A wire belt 480 mm wide slides over fixed supports as it carries pizzas through an oven. You are designing the support under one half of its width. A second one, turned round, joins it at the belt's middle line, where a straight rod also runs.

Datum: the oven's middle, at the underside of the belt.
- Four cross rods carry it, at x = ±150 and ±450 mm, with their tops 5 mm down.
- The belt's wires lie across the direction of travel, and it runs both ways.
- Toothed wheels turn at both ends; their teeth come as near as x = ±670 mm.
- The side rail's flange starts 238 mm from the middle line.

Allow 15 N at any point on the level part. The tunnel, x = ±386 mm, reaches 300 °C. The belt must meet no edge or weld that could catch a wire. 1,200 a year.

A belt that runs both ways needs a lead-in at both ends, and a single bent rod gives that with no joint under the wires. I use 5 mm grade 304 rod, which just fills the space over the cross rods, so every crossing touches and can be resistance-welded.

The long run lies 207 mm from the middle line and leaves 33 mm of belt overhanging. It is level to x = ±585 mm, then dips at 10° for 48 mm, so an arriving wire lands on a slope. There the rod turns in toward the middle line and ends on it. The butt weld with the second loop is thus 8 mm below the belt's level, where no wire touches it.

The noses end at x = 635 mm, 35 mm short of the wheels' teeth. All bends have a 30 mm radius, six times the rod, so one bending tool does them.

The worst load is at the end of the level part, 135 mm past a cross rod: 15 × 135 / 12.3 = 165 MPa. The rod is stressed so at that cross rod, x = 450 mm, which is outside the hot tunnel, where 304 yields at 205 MPa.

The model, in FreeCAD:

```python
"""Support loop. The origin is at the oven's middle, level with the long run's axis, 2.5 mm below the underside of the belt."""

import math

import FreeCAD as App
import Part
from FreeCAD import Vector

ROD_D, ROD_R, ROD_Y, ROD_X, ROD_DIP, DIP_L = 5, 30, 207, 585, 10, 48


def rod_run(y, dip):
    """An unbroken run under the belt, with a nose at each end that dips to lead the wires on."""
    x, z = ROD_X + dip * math.cos(math.radians(ROD_DIP)), -dip * math.sin(math.radians(ROD_DIP))
    return [Vector(-x, y, z), Vector(-ROD_X, y, 0), Vector(ROD_X, y, 0), Vector(x, y, z)]


def rounded_path(points, radius):
    """A wire through the points, with an arc of the given radius at each inner corner."""
    edges, start = [], points[0]
    for before, corner, after in zip(points, points[1:], points[2:]):
        u, v = (before - corner).normalize(), (after - corner).normalize()
        half = u.getAngle(v) / 2
        setback = radius / math.tan(half)
        arc_start, arc_end = corner + u * setback, corner + v * setback
        arc_mid = corner + (u + v).normalize() * (radius / math.sin(half) - radius)
        edges.append(Part.LineSegment(start, arc_start).toShape())
        edges.append(Part.Arc(arc_start, arc_mid, arc_end).toShape())
        start = arc_end
    edges.append(Part.LineSegment(start, points[-1]).toShape())
    return Part.Wire(edges)


LOOP_ENDS = rod_run(0, DIP_L)
LOOP_PATH = [LOOP_ENDS[0], *rod_run(ROD_Y, DIP_L), LOOP_ENDS[-1]]

path = rounded_path(LOOP_PATH, ROD_R)
profile = Part.Wire(Part.makeCircle(ROD_D / 2, LOOP_PATH[0], Vector(0, 1, 0)))

result = path.makePipeShell([profile], True, False, 1)
Part.show(result)
```
